Close the wet end of a small submerged pump, let fluid in on its axis, steady the shaft's free end and hold the intake filter.

Datum: the chamber's flat rim, on the shaft's axis; z outward, in mm.

- Chamber: bore 37, rim 2.5 wide. The joint must seal.
- Screw bosses for 2.9 mm screws: x ±25, y 0.
- Shaft: 2.92 across, ends at z 3.5.
- Thrust washer: 7 across, rests on your part at z -1. The impeller, 35 across, ends at z -2.
- Filter: a foam disc, 39 across and 10 thick, under a grille 42 across that sits at z 16.
- Grille hooks: two, opposite each other at 45 degrees to x. Each is 8 wide and 2 thick, with its outer face at radius 24.5 and a 0.8 barb that grips outward at z 0. They bend inward to let go.

Flow is 2.8 l/min of water-based cleaner. 20,000 a year.

One moulding does all four jobs. PBT-GF30 stays stiff in water and holds the shaft's seat to size.

The base is a 3 mm plate with ears for the screws. A 1 mm spigot centres it in the bore with 0.1 mm of play. Round the spigot runs a groove 1.15 mm deep for a 1.5 mm O-ring, which is squeezed by 23 percent.

The intake eye is 17 mm across. Three 2 mm spokes carry the hub, whose 3 mm hole steadies the shaft and ends 1 mm beyond it. About 158 mm² stays open, so the fluid enters at only 0.3 m/s.

Outside stands a cup of 38 mm bore, which grips the 39 mm foam lightly. Ribs hold the foam at z 6, clear of the plate, so that fluid passes through its whole face. The cup's rim at z 16 carries the grille.

Two eyes, 8.4 x 3.2 mm, let the hooks through with room to bend inward past their barbs.

The part in build123d (millimetres):

```python
"""Impeller cover."""

from math import radians, tan
from build123d import *

TAPER = 0.5
WALL = 2
DRAFT = 1
CHAMBER_D = 37
CHAMBER_H = 18
EAR_X = 25
EAR_D = 6
EAR_HOLE = 3.2
SHAFT_HOLE = 3
THRUST_T = 0.5
END_PLAY = 0.5
VANE_TOP = 16
COVER_T = 3
COVER_D = 44
EYE_HOLE = 17
SEAL_D = CHAMBER_D
SEAL_GROOVE = (2, 1.15)
FILTER_T = 10
FILTER_Z = 6
CUP_BORE = 38
GRILLE_D = CUP_BORE + 2 * WALL
GRILLE_Z = FILTER_Z + FILTER_T
HOOK_R = 24.5
HOOK_W = 8
HOOK_ANGLE = 45
BARB = 0.8
HOOK_PLAY = 0.2
UP = (Align.CENTER, Align.CENTER, Align.MIN)
DOWN = (Align.CENTER, Align.CENTER, Align.MAX)


def lean(height, angle=TAPER):
    return height * tan(radians(angle))


def drafted(radius, height, draft=DRAFT, mode=Mode.ADD):
    """A round post or hole that narrows from z = 0 up (height > 0) or down."""
    end = radius - lean(abs(height), draft)
    return Cone(radius, end, height, align=UP, mode=mode) if height > 0 else Cone(end, radius, -height, align=DOWN, mode=mode)


EARS = [(-EAR_X, 0), (EAR_X, 0)]
HUB_FACE = VANE_TOP + THRUST_T + END_PLAY - CHAMBER_H

eye_w, eye_l = WALL + BARB + 2 * HOOK_PLAY, HOOK_W + 2 * HOOK_PLAY
with BuildPart() as cover:
    with BuildSketch():
        Circle(COVER_D / 2)
        SlotCenterToCenter(2 * EAR_X, EAR_D + 2)
        RectangleRounded(2 * (HOOK_R + COVER_T), eye_l + 2 * WALL, WALL, rotation=HOOK_ANGLE)
    extrude(amount=COVER_T, taper=DRAFT)
    with Locations(*EARS):
        Hole(EAR_HOLE / 2)
    with PolarLocations(HOOK_R + HOOK_PLAY - eye_w / 2, 2, HOOK_ANGLE):  # eyes for the grille's hooks
        Box(eye_w, eye_l, COVER_T, align=UP, mode=Mode.SUBTRACT)
    with Locations((0, 0, COVER_T)):  # the filter's cup
        drafted(GRILLE_D / 2, GRILLE_Z - COVER_T)
    with Locations((0, 0, GRILLE_Z)):
        drafted(CUP_BORE / 2, COVER_T - GRILLE_Z, mode=Mode.SUBTRACT)
    drafted(CHAMBER_D / 2 - 0.1, HUB_FACE)
    with BuildSketch(Plane.XY.offset(HUB_FACE)):  # the spigot is a ring
        Circle(CHAMBER_D / 2 - 1.5)
    extrude(amount=-HUB_FACE, mode=Mode.SUBTRACT)
    with BuildSketch():  # groove of the O-ring
        Circle(SEAL_D / 2 - 0.1 + SEAL_GROOVE[0])
        Circle(SEAL_D / 2 - 0.1, mode=Mode.SUBTRACT)
    extrude(amount=SEAL_GROOVE[1], mode=Mode.SUBTRACT)
    Cylinder(EYE_HOLE / 2, COVER_T, align=UP, mode=Mode.SUBTRACT)
    for z, reach, top in ((0, EYE_HOLE / 2 + 1, COVER_T), (COVER_T, CUP_BORE / 2 + 1, FILTER_Z)):  # three spokes carry the shaft's hub and the filter
        with BuildSketch(Plane.XY.offset(z)):
            with PolarLocations(reach / 2, 3):
                Rectangle(reach, WALL)
        extrude(amount=top - z)
    drafted(SHAFT_HOLE / 2 + WALL, FILTER_Z)
    drafted(SHAFT_HOLE / 2 + WALL, HUB_FACE)
    with Locations((0, 0, HUB_FACE)):
        Cylinder(SHAFT_HOLE / 2, 5.5, align=UP, mode=Mode.SUBTRACT)

result = cover.part
```
